Job: click a drone's folding wing into its open and shut positions. The part slides in the wing's hinge block, pushed by a spring against a cam on the body. Distances in mm along the bore from the fold axis, positive toward the cam.
- Cam: the tip rests at 6.3 at both ends of the 90° fold, and a 35° ramp leads from each to a dwell at 5.5. The cam is about 1.2 thick.
- Bore: 3.4 high x 3.9 wide at its mouth, at 4.3, narrowing by 0.27 over 13.
- Spring: 2.9 outside, 2.0 inside, bearing at −1.8. It gives 7 N at rest and about 10 N at the dwell.
- The bore has a window in each side wall, from 0.64 to −2.6, which reaches 1.0 above the bore's middle and is open below. The part must stay captive before the wing is fitted, yet go in from the mouth without tools, and be free to move 0.8 out and 1.3 in from rest.
- Greased. 240,000 yearly.

Sliding under spring load on a plastic cam calls for acetal, moulded in one piece and parted on its middle plane.

The nose is a half round of 1.5 mm radius across the full 3.5 mm width, so it slides over the ramps without a corner to dig in. The body is 3 mm high, which leaves 0.2 mm all round at the bore's mouth.

Behind the nose a slot splits the part into two legs, 0.9 mm thick. Their ends seat the spring, and each carries a barb standing out 0.65 mm with a sloped back. Pushed into the bore, the legs close by 0.45 mm each at the mouth, and by 0.49 mm just before they spring out into the windows, as the bore narrows. Over some 3.6 mm of leg that is 1.5 x 0.9 x 0.49 / 3.6², or 5.1 % strain, which acetal stands for a moment at assembly. The barbs' square faces then stop the plunger after 0.8 mm of outward travel.

CAD program (FreeCAD, mm):

```python
"""Detent plunger.

The origin lies on the bore's axis where the spring bears, 1.8 behind the fold axis, and x points away from the cam.
FOLD_X, BARB_X and SPRING_X count from the drone's middle plane.
"""

import FreeCAD as App
import Part
from FreeCAD import Vector

FOLD_X = 10.3
PLUNGER_H = 3
PLUNGER_W = 3.5
LEG_T = 0.9
LEG_L = 5.9
PLUNGER_REACH = 6.3
BARB_X, BARB_OUT, BARB_H, BARB_LAND, BARB_L = 10.5, 0.65, 1.4, 0.3, 1.3  # they snap into windows in the bore and keep the plunger
SPRING_X = 12.1


def round_ended(start, middle, end, length):
    """A face with an arc through three points at its -x end and straight sides of the given length along x."""
    along = Vector(length, 0, 0)
    arc = Part.Arc(start, middle, end).toShape()
    sides = Part.makePolygon([end, end + along, start + along, start])
    return Part.Face(Part.Wire([arc] + sides.Edges))


def make_detent_plunger():
    """A round nose on two legs, whose ends seat the spring and whose barbs snap into the bore."""
    nose_x, catch, side = FOLD_X - PLUNGER_REACH + PLUNGER_H / 2 - SPRING_X, BARB_X - SPRING_X, PLUNGER_W / 2

    nose_r = PLUNGER_H / 2
    profile = round_ended(Vector(nose_x, -side, nose_r), Vector(nose_x - nose_r, -side, 0),
                          Vector(nose_x, -side, -nose_r), -nose_x)
    plunger = profile.extrude(Vector(0, PLUNGER_W, 0))
    end_edges = [e for e in plunger.Edges if abs(e.CenterOfMass.x) < 1e-4]
    plunger = plunger.makeChamfer(0.2, end_edges)

    points = [(catch, -side - BARB_OUT), (catch + BARB_LAND, -side - BARB_OUT), (catch + BARB_L, -side),
              (catch + BARB_L, side), (catch + BARB_LAND, side + BARB_OUT), (catch, side + BARB_OUT)]
    outline = Part.makePolygon([Vector(x, y, -BARB_H / 2) for x, y in points + points[:1]])
    barbs = Part.Face(outline).extrude(Vector(0, 0, BARB_H))
    plunger = plunger.fuse(barbs).removeSplitter()

    slot_r = PLUNGER_W / 2 - LEG_T
    slot_x = slot_r - LEG_L
    slot = round_ended(Vector(slot_x, slot_r, -PLUNGER_H), Vector(-LEG_L, 0, -PLUNGER_H),
                       Vector(slot_x, -slot_r, -PLUNGER_H), 2 * LEG_L)
    return plunger.cut(slot.extrude(Vector(0, 0, 2 * PLUNGER_H)))


result = make_detent_plunger()
Part.show(result)
```
